A flight battery weighing 65 N lies on a flat plate on top of a sprayer drone's tank, and must neither slide nor rest on hard screw heads. The plate is 170 × 176 mm with 12 mm corners. From its centre, M5 screws stand at (±70, ±72) mm, with heads 9.5 mm across and 2.75 mm high. Hook-and-loop straps come up through slots of 28 × 6 mm at (±72, ±38), long side along y, and at (0, ±80), long side along x. Between these the plate has 14 more open slots of 40 × 10 mm, long side along x, in two columns 66 mm apart and seven rows 22 mm apart. Landings reach 3 g, spray may wet it, and 200 are made a year.

The battery needs grip and a little give, which a firm closed-cell foam has without soaking up spray. It is laser-cut from sheet, so no die is needed for 200 a year, and is glued to the plate.

At 5 mm thick it stands 2.25 mm above the screw heads. The pack stands between the straps, on 138 × 154 mm at most, and the plate's 14 open slots leave 0.016 m² of that backed. There the battery presses with 65 N / 0.016 m² = 4.1 kPa, and 12 kPa at 3 g, with the straps' pull on top. Firm closed-cell foam takes some 60 kPa to give by a quarter, and would have to give by 45% to reach the heads, so the foam should not sink to the heads. That is to be tried with a real pack.

The outline and strap slots repeat those of the plate, which gives the pack the largest bed and lets the straps pass straight up. The screw holes are 12 mm, 1.25 mm clear of the heads all round, so the screws can be turned with the pad in place.

The model, in CadQuery:

```python
"""Battery pad. A flat bed for the pack, stuck on the plate."""

import cadquery as cq

TRAY_SIZE = (170, 176)
TRAY_SCREWS = (70, 72)
STRAP_W = 20
STRAP_X = 72
STRAP_Y = 38
LONG_STRAP_Y = 80
STRAP_SLOT = (STRAP_W + 8, 6)
BED_T, BED_HOLE_D = 5, 12  # firm non-slip foam, 2.25 higher than the screws' heads


def corners(x, y):
    return [(x, y), (-x, y), (-x, -y), (x, -y)]


def tray(screw_hole, thickness):
    return (
        cq.Workplane("XY")
        .box(*TRAY_SIZE, thickness, centered=(True, True, False))
        .edges("|Z")
        .fillet(12)
        .workplane(origin=(0, 0, 0))
        .pushPoints(corners(*TRAY_SCREWS))
        .circle(screw_hole / 2)
        .cutThruAll()
        .pushPoints(corners(STRAP_X, STRAP_Y))
        .slot2D(*STRAP_SLOT, angle=90)
        .cutThruAll()
        .pushPoints([(0, LONG_STRAP_Y), (0, -LONG_STRAP_Y)])
        .slot2D(*STRAP_SLOT)
        .cutThruAll()
    )


result = tray(BED_HOLE_D, BED_T)
```
